Six power transistors on a motor drive board need a path for their heat to an aluminium plate above them. They stand 1 mm high in a field of about 25 × 15 mm. The plate's underside is 12 mm above the board, and the plate is 2 mm thick; it can be drilled wherever you need it. Allow 1 mm for a soft thermal pad, squeezed onto the transistors. Your part must hang from the plate, because the board has no room for screws there, and nothing sharp or live may come through its lower face. The joint works at up to 50 °C outside. Three go into each arm, so 9,000 a year.

The gap sets the height: 12 mm, less 1 for the transistors and 1 for the pad, leaves 10. A solid block of 25 × 15 × 10 mm covers the whole field. In 6061 its resistance is 0.010 ÷ (167 × 0.000375) = 0.16 K/W, so finer shapes or copper would gain little.

That makes it a piece of flat bar, sawn to length. Two M3 threads, 15 mm apart, are drilled and tapped in a jig from the top. The thread is 5.5 mm deep, for an M3 × 6 screw that reaches 4 mm in through the plate. The drill's point ends 2.9 mm short of the lower face, which stays whole for the pad.

CAD program (FreeCAD, mm):

```python
"""Large heat block."""

import FreeCAD as App
import Part
from FreeCAD import Vector

PITCH = {2: 0.4, 3: 0.5, 4: 0.7, 5: 0.8, 6: 1, 8: 1.25}

# The block that cools a motor's six transistors
LARGE_BRIDGE = {"block": (25, 15, 10), "screws": 15}


def turned(points):
    """A solid of revolution about z, from its (radius, z) outline."""
    outline = Part.makePolygon([Vector(r, 0, z) for r, z in points + points[:1]])
    return Part.Face(outline).revolve(Vector(0, 0, 0), Vector(0, 0, 1), 360)


def tap_drill_depth(thread, pitch):
    return thread + 1.5 * pitch + 0.1


def tapped_hole(d, thread):
    """A blind thread down from z = 0, with the tap drill's hole beyond it."""
    pitch = PITCH[d]
    core, depth = (d - pitch) / 2, tap_drill_depth(thread, pitch)
    return turned([(0, 0), (d / 2, 0), (d / 2, -thread), (core, -thread), (core, -depth), (0, -depth - 0.6 * core)])


HEAT_BLOCK_THREAD = 5.5
bridge = LARGE_BRIDGE

length, width, height = bridge["block"]
part = Part.makeBox(length, width, height, Vector(-length / 2, -width / 2, 0))
hole = tapped_hole(3, HEAT_BLOCK_THREAD)
for x in (bridge["screws"] / 2, -bridge["screws"] / 2):
    part = part.cut(hole.translated(Vector(x, 0, height)))

result = part
Part.show(result)
```
